The mast of a wall printer folds on two hinges, and this pin joins the leaves of one: a fork 36 mm wide over all with an 18 mm tongue between its prongs, all reamed to 8 mm. The upper half weighs 65 N, which one hinge may have to carry alone, and it swings through 170° by hand a few times a day, indoors. The pin goes in from one side, must not work out in the van, and must come out again with hand tools; 600 are needed each year.

Strength is no issue here: 65 N over two shear faces of 49.6 mm² is 0.7 MPa. Fit and retention shape the pin.

The shank is 7.95 mm in diameter, so it slides into the reamed holes by hand with little play. A head 12 mm across and 2 mm thick stops it on one side. On the other, a groove 0.8 mm wide and 6 mm in diameter takes a standard E-clip, which a screwdriver removes. The groove begins 36.1 mm from the head, just outside the 36 mm fork, so the clip never clamps the leaves. The pin ends at 39 mm with a 0.5 mm chamfer to lead it in.

All of this is turned from one bar of free-cutting steel in a single set-up. Zinc plating keeps it from rusting in the bores.

The part in build123d (millimetres):

```python
"""Hinge pin."""

from build123d import *

LOW = (Align.CENTER, Align.CENTER, Align.MIN)
HINGE_PIN_D = 8
LEAF_W = 36


def outline(points, radii=None):
    """A polygon, with a radius at the corners that radii lists by their number."""
    with BuildSketch() as sketch:
        Polygon(*points, align=None)
        for k, r in (radii or {}).items():
            fillet(sketch.vertices().sort_by_distance((*points[k], 0))[0], r)
    return sketch.sketch


def turned(points, radii=None):
    """Revolves (radius, z) points about Z in the open part."""
    revolve((Plane.XZ * outline(points, radii)).faces(), Axis.Z)


CLIP_D = 6
CLIP_GROOVE = 0.8
PIN_HEAD = (12, 2)
PIN_R, PIN_GRIP, PIN_L = HINGE_PIN_D / 2 - 0.025, LEAF_W + 0.1, LEAF_W + 3

with BuildPart() as part:
    turned([(0, -PIN_HEAD[1]), (PIN_HEAD[0] / 2, -PIN_HEAD[1]), (PIN_HEAD[0] / 2, 0), (PIN_R, 0), (PIN_R, PIN_L - 0.5), (PIN_R - 0.5, PIN_L), (0, PIN_L)])
    with Locations((0, 0, PIN_GRIP)):
        Cylinder(HINGE_PIN_D, CLIP_GROOVE, align=LOW, mode=Mode.SUBTRACT)
        Cylinder(CLIP_D / 2, CLIP_GROOVE, align=LOW)

result = part.part
```
